- Closes the top of an upright air cylinder. The room below it breathes through the cap, by way of an adjustable throttle and a silencer.
- Datum: the tube's top end. Outside 60 mm, bore 55 mm. The mouth is opened to 56 mm for 15 mm, then tapers to the bore within 2 mm.
- The tube has six countersunk holes for M4 screws, evenly spaced, 9 mm below the datum.
- The piston stops 34 mm below the datum, against a glued rubber ring, Ø23.8 and 8 mm thick.
- Throttle: an M8 needle with a cone from 1 to 4.5 mm. Silencer: G1/4, thread 8 mm long. Both sit on the side, a quarter turn apart.
- With an empty hook the piston can press upward with 1,219 N.
- Unoiled shop air, indoors. 60 a year.

The cap is a plug with a head. The plug goes 28 mm into the tube: 55.8 mm across in the mouth, 54.8 mm in the bore. Its O-ring, 50 × 2.5, sits 22.5 mm deep, so it seals on the bore. Free in its groove it measures 55.8 mm and passes the 56 mm mouth without touching the screw holes.

Six M4 threads meet the tube's holes. At 1,219 N each screw takes 203 N. A 2 mm recess locates the rubber ring and leaves 6 mm standing out, which puts the stop at 34 mm.

The 30 mm head has room for the air ways. An 8 mm hole rises 18 mm off centre, midway between two screws, to a 4 mm seat for the needle. From there air crosses to the silencer's port.

Aluminium is light at the top of a tall cylinder and strong enough. The cap is turned and drilled.

CAD program (CadQuery, mm):

```python
"""Top cap. z points up from the plug's lower end, so the tube's top end, the datum, is at z = 28. The room over the piston breathes through a throttle, which damps a steady rise, and a silencer. It can't hold back the rod if a load drops off, so loads are set down before they are unhooked."""

import math
import cadquery as cq

BARREL_D = 60
BORE = 55
MOUTH_D = 56
CAP_HEAD, PLUG_L, PLUG_LAND, PLUG_PLAY = 30, 28, 14, 0.2
PLUG_SCREW, PLUG_SCREWS = 9, 6  # radial screws hold the caps, since the lathe can't thread a barrel this long
PLUG_GROOVE, PLUG_GROOVE_D, PLUG_GROOVE_W = 22.5, 50.8, 3.15  # for O-rings 50 x 2.5
BUMPER_D = 24
BUMPER_SUNK = 2
GALLERY_D, GALLERY_R, TOP_PORT_Z = 8, 18, 45  # air ways in the caps
THROTTLE_SEAT = 4
THREADS = {"M4": (4, 0.7, 3.3), "M8": (8, 1.25, 6.8), "G1/4": (13.16, 1.337, 11.8)}
UP = (0, 0, 1)


def polar(radius, angle, z=0):
    return (radius * math.cos(math.radians(angle)), radius * math.sin(math.radians(angle)), z)


def drilled(at, along, points):
    """The metal that a tool of the given profile (diameter, depth) takes out."""
    profile = [(0, -0.5)] + [(d / 2, z) for d, z in points]
    tool = cq.Workplane("XZ").polyline(profile).close().revolve(360, (0, 0, 0), (0, 1, 0))
    return tool.val().moved(cq.Location(cq.Plane(origin=at, normal=along)))


def hole(at, along, d, depth):
    """A drilled hole; depth is that of its full diameter."""
    return drilled(at, along, [(d, -0.5), (d, depth), (0, depth + 0.3 * d)])


def tapped(at, along, size, reach, depth=None, countersink=None):
    """A tapped hole for a screw that goes in by reach."""
    major, pitch, core = THREADS[size]
    run_out = math.ceil(16 * pitch) / 10
    tap_depth = reach + run_out
    depth = depth or reach + 2 * run_out
    mouth = [(countersink + 1, -0.5), (major, (countersink - major) / 2)] if countersink else [(major, -0.5)]
    return drilled(at, along, [*mouth, (major, tap_depth), (core, tap_depth), (core, depth), (0, depth + 0.3 * core)])


TOP_CAP_SCREWS = [360 * (k + 0.5) / PLUG_SCREWS for k in range(PLUG_SCREWS)]
CAP_L = CAP_HEAD + PLUG_L
TOP_THROTTLE_DEEP = BARREL_D / 2 - GALLERY_R + 6

plug_r = (BORE - PLUG_PLAY) / 2
land_r = (MOUTH_D - PLUG_PLAY) / 2
head_r = BARREL_D / 2

cap = (
    cq.Workplane("XZ")
    .polyline([
        (0, 0), (plug_r - 1, 0), (plug_r, 1), (plug_r, PLUG_L - PLUG_LAND),
        (land_r - 0.3, PLUG_L - PLUG_LAND), (land_r, PLUG_L - PLUG_LAND + 0.3), (land_r, PLUG_L),
        (head_r - 0.3, PLUG_L), (head_r, PLUG_L + 0.3), (head_r, CAP_L - 2), (head_r - 2, CAP_L), (0, CAP_L),
    ])
    .close()
    .revolve(360, (0, 0, 0), (0, 1, 0))
)

# O-ring groove
cap = cap.cut(
    cq.Workplane("XY", origin=(0, 0, PLUG_L - PLUG_GROOVE - PLUG_GROOVE_W / 2))
    .circle(BORE / 2)
    .circle(PLUG_GROOVE_D / 2)
    .extrude(PLUG_GROOVE_W)
)

# bumper recess
cap = cap.cut(cq.Workplane("XY").circle(BUMPER_D / 2).extrude(BUMPER_SUNK))

# plug screws
for a in TOP_CAP_SCREWS:
    cap = cap.cut(tapped(polar(land_r, a, PLUG_L - PLUG_SCREW), polar(-1, a), "M4", 8, countersink=5.5))

# gallery, throttle and its seat
cap = cap.cut(hole((-GALLERY_R, 0, 0), UP, GALLERY_D, TOP_PORT_Z))
cap = cap.cut(tapped((-BARREL_D / 2, 0, TOP_PORT_Z), (1, 0, 0), "M8", 10, depth=TOP_THROTTLE_DEEP))
cap = cap.cut(hole((-BARREL_D / 2 + TOP_THROTTLE_DEEP, 0, TOP_PORT_Z), (1, 0, 0), THROTTLE_SEAT, GALLERY_R - 4))

# silencer port
cap = cap.cut(tapped((0, BARREL_D / 2, TOP_PORT_Z), (0, -1, 0), "G1/4", 8))
cap = cap.cut(hole((0, BARREL_D / 4 + 3, TOP_PORT_Z), (0, -1, 0), GALLERY_D, BARREL_D / 4 + 4))

result = cap
```
